Freshly moulded plastic parts, up to 120 °C, are held between four of these pads on a robot gripper. They are round or straight-sided, 50 to 75 mm across, and must not be marked. We count on a friction of 0.5.

The pad sits on a flat aluminium finger 15 mm wide and 3.5 mm thick. From the pad's centre the flat runs 11 mm down to the fingertip and 17 mm up. Four 3.2 mm holes on 7.5 mm across by 10 mm high go through it, counterbored from behind to 5.8 mm, 2 mm deep. There is free space behind the finger.

Each pad presses with up to 15 N, and the finger may lean by 15 degrees as it does so. Users should be able to change a worn pad at the machine without glue or loose fasteners. Yearly need: 4,000, plus spares.

Hot parts and a ban on marks point to silicone, transfer moulded. The mould parts at the pad's back, which keeps flash off the gripping face.

The pad covers the finger's width, 15 mm, and is 21 mm high. It is 4 mm thick at the corners and hollowed both ways to about 2.4 mm at the centre. The corners touch first and give way, so the pad settles on a curved wall or one that leans a little. It can't follow the full 15 degrees: over its height that makes more than 5 mm, and the pad is only 4 mm thick. A straight wall then bears on the two corners nearest the fingertip. Rubber loses some of its friction as the pressure on it rises, so the 0.5 we count on isn't sure there. Before the mould is made, a few pads cast in a trial mould must show on hot, straight-sided parts that two corners hold them and leave no marks. Five concentric ridges, 0.5 mm wide and 0.3 mm high, follow the hollow and give the face some bite.

Four studs are moulded on. Their 3.2 mm necks fill the holes over the 1.5 mm left by the counterbores. Behind them are 4.4 mm barbs, which squeeze through and open again in the counterbore. Each stud ends in a 2.5 mm tail that stands 12.8 mm out behind the finger once the pad is seated. The pad is fitted by these tails: when the barb meets the hole, 9.6 mm of tail has come through to pull on. A tail 8 mm shorter would leave only 1.6 mm there, too little to grip. The tails can be trimmed once the pad is seated.

The part in CadQuery (millimetres):

```python
"""Pad."""

import cadquery as cq

LEG_T = 3.5
STUD_PITCH_Y = 7.5
STUD_PITCH_Z = 10
STUD_HOLE_D = 3.2
STUD_BORE_DEPTH = 2
PAD_W = 15
PAD_H = 21
PAD_T = 4
PAD_VALLEY_T = 2.3
PAD_VALLEY_R = 6
PAD_CORNER_R = 1
PAD_EDGE_R = 0.6
PAD_DIAGONAL_R = 3
RIDGES = 5
RIDGE_W = 0.5
RIDGE_H = 0.3
RIDGE_FIRST = (3.4, 7.2)  # width and height of the innermost ridge
RIDGE_STEP = (2.4, 2.8)
STUD_BARB_D = 4.4
STUD_BARB_LAND = 0.4
STUD_CONE_L = 2.4
STUD_D = 2.5
STUD_L = 16.3  # leaves 9.6 of tail to pull on when the barb meets the finger's hole
STUD_TIP_R = 0.6


def near(a, b):
    return abs(a - b) < 1e-4


def is_diagonal(edge):
    box = edge.BoundingBox()
    return edge.geomType() == "LINE" and min(box.xlen, box.ylen, box.zlen) > 1


def pad_block(extra):
    """The pad's body, hollowed by two crossed vees and thicker by extra."""
    block = cq.Workplane("YZ").rect(PAD_W, PAD_H).extrude(-(PAD_T + extra)).edges("|X").fillet(PAD_CORNER_R)
    for plane, half, valley in (("XZ", PAD_H / 2, PAD_VALLEY_T), ("XY", PAD_W / 2, PAD_VALLEY_T + RIDGE_H / 3)):
        rim = -(2 * PAD_T - valley + extra)
        apex = (-valley - extra, 0)
        vee = (
            cq.Sketch()
            .polygon([apex, (rim, 2 * half - 1), (rim, 1 - 2 * half), apex])
            .vertices(">X")
            .fillet(PAD_VALLEY_R - extra)
        )
        block = block.cut(cq.Workplane(plane).placeSketch(vee).extrude(PAD_H, both=True))
    if not extra:
        block = block.edges().filter(is_diagonal).fillet(PAD_DIAGONAL_R)
        flanks = block.faces().filter(lambda f: near(f.normalAt().x, 0))
        block = flanks.edges().filter(lambda e: e.BoundingBox().xmax < -1).fillet(PAD_EDGE_R)
    return block


# concentric ridges that follow the hollow face
ridges = cq.Sketch()
for k in reversed(range(RIDGES)):
    width, height = (first + k * step for first, step in zip(RIDGE_FIRST, RIDGE_STEP))
    ridges = ridges.rect(width, height).rect(width - 2 * RIDGE_W, height - 2 * RIDGE_W, mode="s")
pad = (
    cq.Workplane("YZ")
    .placeSketch(ridges)
    .extrude(-2 * PAD_T)
    .intersect(pad_block(RIDGE_H))
    .union(pad_block(0))
)

# pull-through studs, whose barbs snap into the finger's counterbores
neck = LEG_T - STUD_BORE_DEPTH
stud = (
    cq.Workplane("XZ")
    .polyline([
        (0, 0),
        (STUD_HOLE_D / 2, 0),
        (STUD_HOLE_D / 2, neck),
        (STUD_BARB_D / 2, neck),
        (STUD_BARB_D / 2, neck + STUD_BARB_LAND),
        (STUD_D / 2, neck + STUD_CONE_L),
        (STUD_D / 2, STUD_L),
        (0, STUD_L),
    ])
    .close()
    .revolve(360, (0, 0), (0, 1))
    .edges(">Z")
    .fillet(STUD_TIP_R)
)
studs = (
    cq.Workplane("YZ")
    .rarray(STUD_PITCH_Y, STUD_PITCH_Z, 2, 2)
    .eachpoint(lambda loc: stud.val().moved(loc), True)
)

result = pad.union(studs)
```
